This pin is a pivot in the over-centre lock of a drone's folding arm: it joins a U-shaped link, 28 mm wide outside with 2.5 mm walls, to a part 22 mm wide that stands between those walls. All the holes are reamed to 5 mm on one axis, and the link pulls across it with 1000 N when locked and up to 550 N more in flight. It turns by up to 60 degrees a few times a day in wet fertiliser dust, must not work its way out in vibration yet come out with hand tools, and is needed 160,000 times a year.

At 160,000 a year a headed pin is the natural choice: wire is upset to form the head, the groove is rolled, and almost nothing is cut away. Stainless 304 heads well and stands fertiliser once passivated.

The shank is 4.94 mm, which turns freely in a 5 mm hole. The worst pull of 1550 N is shared by two shear planes: 775 / 19.2 = 40 MPa. Bending asks more. With 0.5 mm of gap on each side and the pull spread evenly over the 22 mm part, the moment is 775 x (1.25 + 0.5 + 5.5) = 5620 N mm, and 5620 / 11.8 = 475 MPa. The pull gathers near the part's edges, so this is an upper limit, but soft 304 yields at about 200 MPa. The wire must therefore be cold-drawn to a proof stress of at least 500 MPa and not annealed after heading; heat treatment is not needed. Against each 2.5 mm wall of the link the pressure is about 63 MPa.

The head, 9 mm across and 2 mm high, stops the pin on one side. On the other, a groove 4 mm in diameter takes a standard E-clip. It starts 28.5 mm below the head, so the pin has about 0.5 mm of end play. The link is an aluminium extrusion and may be 0.3 mm over its 28 mm: with a groove that started at 28.1 mm, just outside the nominal width, such a link would cover 0.2 mm of it and keep the clip out. At 28.5 mm the widest link still leaves 0.2 mm free, and 1.75 mm of pin stands beyond the groove. A chamfered tip leads it through the holes.

CAD program (build123d, mm):

```python
"""Lock pin."""

from build123d import *

LINK_W = 28
CUT = Mode.SUBTRACT


def outline(points, r=0):
    with BuildSketch() as sketch:
        turning = sum(a[0] * b[1] - a[1] * b[0] for a, b in zip(points, [*points[1:], points[0]]))
        Polygon(*(points if turning > 0 else points[::-1]), align=None)
        if r:
            fillet(sketch.vertices(), r)
    return sketch.sketch


def rect(x0, x1, y0, y1, r=0):
    return outline([(x0, y0), (x1, y0), (x1, y1), (x0, y1)], r)


def turned(profile, place=Location(), mode=Mode.ADD):
    """Revolves (radius, z) points, or a sketch of them, about the z axis of a place."""
    with BuildPart() as feature:
        revolve(Plane.XZ * (outline(profile) if isinstance(profile, list) else profile), Axis.Z)
    add(place * feature.part, mode=mode)


LOCK_PIN_PROFILE = [(0, 2), (4, 2), (4.5, 1.5), (4.5, 0), (2.47, 0), (2.47, -LINK_W - 2.5), (2, -LINK_W - 3), (0, -LINK_W - 3)]
LOCK_GROOVE = (-LINK_W - 1.25, -LINK_W - 0.5)  # for an E-clip DIN 6799 4, clear of a link 0.3 over size

with BuildPart() as pin:
    turned(LOCK_PIN_PROFILE)
    turned(rect(2, 3, *LOCK_GROOVE), mode=CUT)

result = pin.part
```
